Background: one AA cell drives a toy's motor. This part is the moving half of the switch and also the terminal for the motor's lead.

Origin: the switch's axis at the chassis's underside; x to the rear, y to the left, z down.

- It is trapped flat between chassis and battery holder, round a 2.9 mm screw on the axis.
- A cam at z = 13.3 to 14.4 holds it at x = 4.3 (off) or 5.1 (on), passing 5.35 between.
- The cell's plus contact has its front face at x = 5.75. Off: at least 0.4 mm away. On: pressed against it.
- It passes down through a window 7.8 mm wide, from x = 2.9 to 6.
- The plus contact's foot fills y = -5.2 to 5.2 from x = 6 to 18.5; don't touch it.
- The lead's receptacle takes a 2.8 x 0.25 mm tab, 6.3 mm long, pointing down at (21.3, -13.3).
- 0.4 A, 1.5 A stalled; 20,000 a year.

The receptacle fixes the strip at 0.25 mm, so one stamping in spring steel can be foot, spring and tab. Stainless 301 needs no hardening after it is bent.

The spring is a 7 mm wide tongue, bent down just behind the screw. It hangs 13 mm to the cam, and that length keeps it soft. It is bent 2.5 degrees further than it sits, so it always rests on the cam. Over the cam's peak it is sprung 1.6 mm, which gives 3 × 190,000 × 0.25 × 1.6 / (2 × 12.6²), about 700 MPa; hard-rolled strip bears that.

Below the cam the tip kicks out by 35 degrees. Off, it stands 0.45 mm from the plus contact; on, the cam moves it further than that gap, so it presses.

A rail 2.7 mm wide runs back beside the plus contact's foot, 1.3 mm clear of it, to the tab. At 1.5 A the rail loses about 0.03 V, which the motor won't notice.

CAD program (build123d, mm):

```python
"""Switch leaf, drawn as it sits with the switch off. The spring's first bend is made to 92.5 degrees, not the 90 drawn here."""

from collections import namedtuple
from math import atan2, cos, degrees, hypot, radians, sin
from build123d import *

HOLDER_DEEP = 19.5
STRIP_T = 0.25
STRIP_R = 1
STRIP_CORNER = 0.4
LEAF_W = 7
TAB_W, TAB_LEN = 2.8, 6.3  # for 2.8 mm (0.110 inch) push-on receptacles
LEAF_TAB = (-44, 13.3)
SWITCH_X = -65.3
CAM_OFF = 4.3


def turned(point, angle):
    a = radians(angle)
    return point[0] * cos(a) - point[1] * sin(a), point[0] * sin(a) + point[1] * cos(a)


def shifted(point, by):
    return point[0] + by[0], point[1] + by[1]


def profile(corners):
    """A polygon with each corner rounded to its own radius."""
    with BuildSketch(mode=Mode.PRIVATE) as sketch:
        Polygon(*[c[:2] for c in corners], align=None)
        for radius in sorted({c[2] for c in corners} - {0}):
            fillet([v for v in sketch.vertices() if any(r == radius and hypot(v.X - x, v.Y - y) < 1e-6 for x, y, r in corners)], radius)
    return sketch.sketch


def course(bends, runs):
    """The middle line of a strip that is bent and runs straight by turns: for each bend its centre and the angle at which it starts, and the ends of the run after it."""
    at, heading, steps = (0, STRIP_T / 2), 0, []
    for bend, run in zip(bends, runs):
        inward = heading + (90 if bend > 0 else -90)
        centre = shifted(at, turned((STRIP_R + STRIP_T / 2, 0), inward))
        start = shifted(centre, turned((-STRIP_R - STRIP_T / 2, 0), inward + bend))
        heading += bend
        at = shifted(start, turned((run, 0), heading))
        steps.append((centre, inward + 180, start, at))
    return steps


Tongue = namedtuple("Tongue", "at heading width tip bends runs preload")
BEND_OUT, BEND_MID = STRIP_R + STRIP_T, STRIP_R + STRIP_T / 2
LEAF_BENDS, LEAF_RUNS, LEAF_PRELOAD, LEAF_END, LEAF_HOLE, RAIL_FROM, RAIL_TO = (90, -35), (13.2, 1), 2.5, 2.9, 3.1, 6.5, 9.2
LEAF_TAB_X = LEAF_TAB[0] - SWITCH_X
SWITCH_LEAF = [(-LEAF_END, -RAIL_TO, STRIP_CORNER), (LEAF_TAB_X - TAB_W / 2, -RAIL_TO, STRIP_CORNER), Tongue((LEAF_TAB_X, BEND_MID - LEAF_TAB[1]), -90, TAB_W, TAB_W, (90,), (TAB_LEN,), 0),
               (LEAF_TAB_X + TAB_W / 2, -RAIL_FROM, STRIP_CORNER), (LEAF_END - 0.5, -RAIL_FROM, STRIP_CORNER), (LEAF_END - 0.5, -LEAF_W / 2, STRIP_CORNER),
               Tongue((CAM_OFF - STRIP_R, 0), 0, LEAF_W, LEAF_W, LEAF_BENDS, LEAF_RUNS, LEAF_PRELOAD), (-LEAF_END, LEAF_W / 2, STRIP_CORNER)]


def on_tongue(tongue, along, across):
    return shifted(turned((along, across), tongue.heading), tongue.at)


def contact_foot(outline, hole):
    corners = []
    for item in outline:
        corners += [(*on_tongue(item, 0, side * item.width / 2), 0) for side in (-1, 1)] if isinstance(item, Tongue) else [item]
    with BuildSketch(mode=Mode.PRIVATE) as foot:
        add(profile(corners))
        Circle(hole / 2, mode=Mode.SUBTRACT)
    return foot.sketch


def bent(tongue):
    steps = course(tongue.bends, tongue.runs)
    with BuildPart(mode=Mode.PRIVATE) as strip:
        with BuildSketch(Plane.XZ):
            for bend, (centre, angle, start, end) in zip(tongue.bends, steps):
                arcs = [[shifted(centre, turned((r, 0), angle + bend * t)) for t in (0, 0.5, 1)] for r in (STRIP_R, BEND_OUT)]
                with BuildLine():
                    for arc in arcs:
                        ThreePointArc(*arc)
                    Line(arcs[0][0], arcs[1][0])
                    Line(arcs[0][2], arcs[1][2])
                make_face()
                with Locations(Location(start, degrees(atan2(end[1] - start[1], end[0] - start[0])))):
                    Rectangle(hypot(end[0] - start[0], end[1] - start[1]), STRIP_T, align=(Align.MIN, Align.CENTER))
        extrude(amount=tongue.width / 2, both=True)
        if tongue.tip < tongue.width:
            half = [(tongue.width / 2, -1), (tongue.width / 2, steps[0][2][1]), (tongue.tip / 2, steps[0][3][1]), (tongue.tip / 2, HOLDER_DEEP)]
            with BuildSketch(Plane.YZ):
                Polygon(*half, *[(-y, z) for y, z in reversed(half)], align=None)
            extrude(amount=HOLDER_DEEP, both=True, mode=Mode.INTERSECT)
        x, z = steps[-1][3]
        fillet([e for e in strip.edges() if any((e.center() - Vector(x, side * tongue.tip / 2, z)).length < 1e-4 for side in (-1, 1))], STRIP_CORNER)
    return Location(tongue.at, tongue.heading) * strip.part


outline = SWITCH_LEAF
hole = LEAF_HOLE

with BuildPart() as piece:
    extrude(contact_foot(outline, hole), amount=STRIP_T)
    for item in outline:
        if isinstance(item, Tongue):
            add(bent(item))

result = piece.part
```
